Design the tube that joins a knee hub to a calf rail's clamp collar in a leg exerciser.

Distances run from the knee axis. The hub is a steel drum, 44 mm across, in two halves of 17.5 mm with a 1.1 mm gap between them. Your tube belongs to one half; its centre line lies 4.95 mm behind that half's running face. The other half turns past it and must not touch.

At the far end the collar has a seat of 19.1 mm, from 181 to 191 mm. A 16 mm tube slides inside, and comes back to 24 mm from the axis.

If the drive runs the knee into its stop, the tube's root takes 71 N m in the plane in which the knee turns. Hub and collar stay on for good. It is wiped with disinfectant. Two per machine, 600 a year.

The collar's seat and the sliding tube leave room for a 19 mm tube with a 1.2 mm wall, bore 16.6 mm. It is sawn from S355 and ends at 191 mm, at the bottom of the seat.

The hub end is coped to the drum's 22 mm radius. Only at the two flanks does the square saw cut remain, 20.5 mm from the knee axis: it stands 0.1 mm off the drum at the bore and 0.7 mm at the outside. The weld must fill this groove through the whole wall, for there the bending stress is greatest. The tube is wider than the space behind the running face, so part of its rim faces the other half. There the cope is cut 0.6 mm deeper, and that half turns freely.

So the weld runs round only 248 degrees. The gap lies beside the neutral axis and costs little: the section modulus falls from 281 to 234 mm³, and 71,000 / 234 = 303 MPa, under the 355 MPa at which the steel yields.

Hub and collar are welded on and the whole is chromed. A 3 mm hole in the side, 38 mm from the knee axis, vents the weld and drains the plating bath. It too lies on the neutral axis.

The model, in CadQuery:

```python
"""Calf outer tube."""

import cadquery as cq

OUTER_D = 19
OUTER_WALL = 1.2
COLLAR_L = 34
COLLAR_SEAT = 10
DRAIN_D, DRAIN_X = 3, 38  # vents the weld and drains the plating bath
THIGH_Y = 118
CALF_Y = 107
CALF_COLLAR = 215
HUB_D = 44
HUB_GAP = 1.1
HUB_RELIEF = 0.6
HUB_Y = (THIGH_Y + CALF_Y) / 2
HUB_OVERHANG = THIGH_Y - HUB_Y - HUB_GAP / 2  # from a tube's axis to the inner face of its own half
TUBE_START = 20.5  # the saw cut, from the knee axis
collar_end = CALF_COLLAR

tube = (
    cq.Workplane("YZ")
    .workplane(offset=TUBE_START)
    .circle(OUTER_D / 2)
    .circle(OUTER_D / 2 - OUTER_WALL)
    .extrude(collar_end - COLLAR_L + COLLAR_SEAT - TUBE_START)
)
hub = cq.Workplane("XY").circle(HUB_D / 2).extrude(OUTER_D, both=True)
relief = (
    cq.Workplane("XY")
    .workplane(offset=HUB_OVERHANG)
    .circle(HUB_D / 2 + HUB_RELIEF)
    .extrude(OUTER_D)
)
drain = cq.Workplane("XY").center(DRAIN_X, 0).circle(DRAIN_D / 2).extrude(OUTER_D)

result = tube.cut(hub).cut(relief).cut(drain)
```
